A robot's lower arm rests with one leg on a spherical roller bearing, 80 x 140 x 40 mm, and this part carries that bearing on the neighbouring crank. Taking the crank's face against the bearing as zero, the crank's 82 mm bore runs back 35 mm to a counterbore of 92 mm, and a reducer's spigot closes the space 43 mm back; a retaining plate with four M6 screws on a 60 mm circle must clamp the inner ring from the free end. The bearing brings up to 40 kN, nothing may work loose in service, and one is needed for each of 300 robots a year.

The part is a short pin, pressed through the crank from the reducer's side. Its shank is 82.06 mm for the 82 mm bore. The journal is 80.015 mm, so it passes through that bore untouched and still grips the inner ring.

A 90 mm head, 6 mm thick, seats in the counterbore and stays 2 mm short of the reducer's spigot. The journal ends at 39.7 mm, 0.3 mm inside the bearing's face. The plate therefore bears on the ring and not on the pin, and its screws draw ring and crank together against the head. Press fit and head both keep the pin from walking.

Strength is no issue: 40 kN at 20 mm from the crank bends the journal with 16 MPa. Plain C45 is enough. It is turned in two chuckings, tapped M6, and shank and journal are ground in one holding so that they run true.

CAD program (build123d, mm):

```python
"""Crank stub."""

import math
from collections import namedtuple
from build123d import *

STOCK = 4
LEAD = 1
PRESS = 0.06  # interference of pressed pins, bushes and seals
RING_FIT = 0.015
PITCH = {3: 0.5, 4: 0.7, 5: 0.8, 6: 1, 8: 1.25, 10: 1.5, 12: 1.75, 16: 2, 20: 2.5}
CRANK_BEARING = (80, 140, 40)  # sealed 22216 C4: bore, outside diameter, width
STUB_SHANK = 82
STUB_GRIP = 35
STUB_HEAD = (90, 6)
RETAINER_CIRCLE = 60
RETAINER_GAP = 0.3


def outline(corners, at=Plane.XY, inset=0.0):
    """A face through corners (a, b) or (a, b, radius), its sides moved in by inset."""
    points = [Vector(c[0], c[1]) for c in corners]
    hand = math.copysign(1, sum(p.cross(q).Z for p, q in zip(points, points[1:] + points[:1])))
    bends = []
    for k, corner in enumerate(corners):
        come, go = (points[k] - points[k - 1]).normalized(), (points[(k + 1) % len(points)] - points[k]).normalized()
        turn = math.atan2(come.cross(go).Z, come.dot(go))
        tip = points[k] + Vector(0, 0, hand).cross(come + go).normalized() * (inset / math.cos(turn / 2))
        radius = max(corner[2] - inset * math.copysign(1, turn * hand), 1) if len(corner) > 2 and corner[2] else 0
        leg = radius * math.tan(abs(turn) / 2)
        bends.append([tip - come * leg, tip + (go - come).normalized() * radius * (1 / math.cos(turn / 2) - 1), tip + go * leg] if radius else [tip])
    sides = []
    for bend, following in zip(bends, bends[1:] + bends[:1]):
        sides += [Edge.make_three_point_arc(*bend)] if len(bend) == 3 else []
        sides.append(Edge.make_line(bend[-1], following[0]))
    return at * Face(Wire(sides))


def box_corners(a0, a1, b0, b1, radius=0):
    return [(a0, b0, radius), (a1, b0, radius), (a1, b1, radius), (a0, b1, radius)]


def half_section(points):
    """The half section of a round piece, from (diameter, z) or (diameter, z, radius)."""
    return outline([(d / 2, *rest) for d, *rest in points], Plane.XZ)


def circle(diameter, count, start=0.0):
    return polar(diameter, [start + 360 * k / count for k in range(count)])


def polar(diameter, angles):
    return [(diameter / 2 * math.cos(math.radians(a)), diameter / 2 * math.sin(math.radians(a))) for a in angles]


def level(z, x=0, y=0, way=1):
    """A level plane that looks up, or down."""
    return Plane((x, y, z), (1, 0, 0), (0, 0, way))


def round_body(points, at=Plane.XY):
    with BuildPart() as body:
        revolve(half_section(points), Axis.Z)
    return at.location * body.part


PAD_CORNER = 10
DRILL_POINT = 140
Seat = namedtuple("Seat", "at d depth cored fit stock", defaults=(0, 0, False, STOCK + 1))  # a faced boss, or a bore; a fit has a lead-in
Spigot = namedtuple("Spigot", "at d depth around")  # an outside pilot, cleared out to "around"
Pad = namedtuple("Pad", "at length width depth stock", defaults=(0, STOCK + 1))  # a flat, or a pocket with the cutter's corners
Groove = namedtuple("Groove", "at d width bore")  # for a circlip, above its plane
Tapped = namedtuple("Tapped", "at spots d depth through pitch", defaults=(False, None))


def drill_shape(d, depth, stock=0, angle=DRILL_POINT):
    return [(0, stock), (d, stock), (d, -depth), (0, -depth - d / 2 / math.tan(math.radians(angle / 2)))]


def machine(features):
    """Cuts seats, pads and holes in the piece that is being built."""
    cutters = []
    for f in features:
        if isinstance(f, Pad):
            cutters.append(extrude(outline(box_corners(-f.length / 2, f.length / 2, -f.width / 2, f.width / 2, PAD_CORNER), f.at.offset(-f.depth)), f.depth + f.stock, f.at.z_dir, mode=Mode.PRIVATE))
            continue
        if isinstance(f, Seat):
            mouth = [(f.d + 2 * LEAD, f.stock), (f.d + 2 * LEAD, 0), (f.d, -LEAD)][not f.stock:] if f.fit else [(f.d, f.stock)]
            shape = [(0, f.stock), *mouth, (f.d, -f.depth), (0, -f.depth)]
        elif isinstance(f, Spigot):
            shape = [(f.d - 2 * LEAD, 0), (f.around, 0), (f.around, -f.depth), (f.d, -f.depth), (f.d, -LEAD)]
        elif isinstance(f, Groove):
            shape = box_corners(0, f.d, 0, f.width)
        elif isinstance(f, Tapped):
            pitch = f.pitch or PITCH[f.d]
            shape = [(0, 1), (f.d, 1), (f.d, -f.depth - 2 * pitch), (0, -f.depth - 2 * pitch)] if f.through else [(0, 1), (f.d, 1), (f.d, -f.depth), (f.d - pitch, -f.depth), *drill_shape(f.d - pitch, f.depth + 2 * pitch)[2:]]
        elif f.cone:
            shape = [(0, 0), (f.cone, 0), (f.d, (f.d - f.cone) / 2), *drill_shape(f.d, f.depth)[2:]]
        elif f.sink:
            shape = [(0, f.stock), (f.sink[0], f.stock), (f.sink[0], -f.sink[1]), (f.d, -f.sink[1]), *drill_shape(f.d, f.depth)[2:]]
        else:
            shape = drill_shape(f.d, f.depth, f.stock, f.point)
        cutter = round_body(shape)
        cutters += [f.at.location * Pos(*spot) * cutter for spot in getattr(f, "spots", [(0, 0)])]
    add(cutters, mode=Mode.SUBTRACT)


def journal(d, start, end):
    """A seat from its shoulder to its lead-in."""
    return [(d, start), (d, end - math.copysign(LEAD, end - start)), (d - 2 * LEAD, end)]


RETAINER_THREADS = Tapped(level(CRANK_BEARING[2] - RETAINER_GAP), circle(RETAINER_CIRCLE, 4), 6, 11)

head, height = STUB_HEAD
tip, back = RETAINER_THREADS.at.origin.Z, -STUB_GRIP - height
with BuildPart() as stub:
    revolve(half_section([(0, back), *journal(head, -STUB_GRIP, back)[::-1], *journal(STUB_SHANK + PRESS, -STUB_GRIP, -1)[:2], *journal(CRANK_BEARING[0] + RING_FIT, -1, tip), (0, tip)]), Axis.Z)
    machine([RETAINER_THREADS])

result = stub.part
```
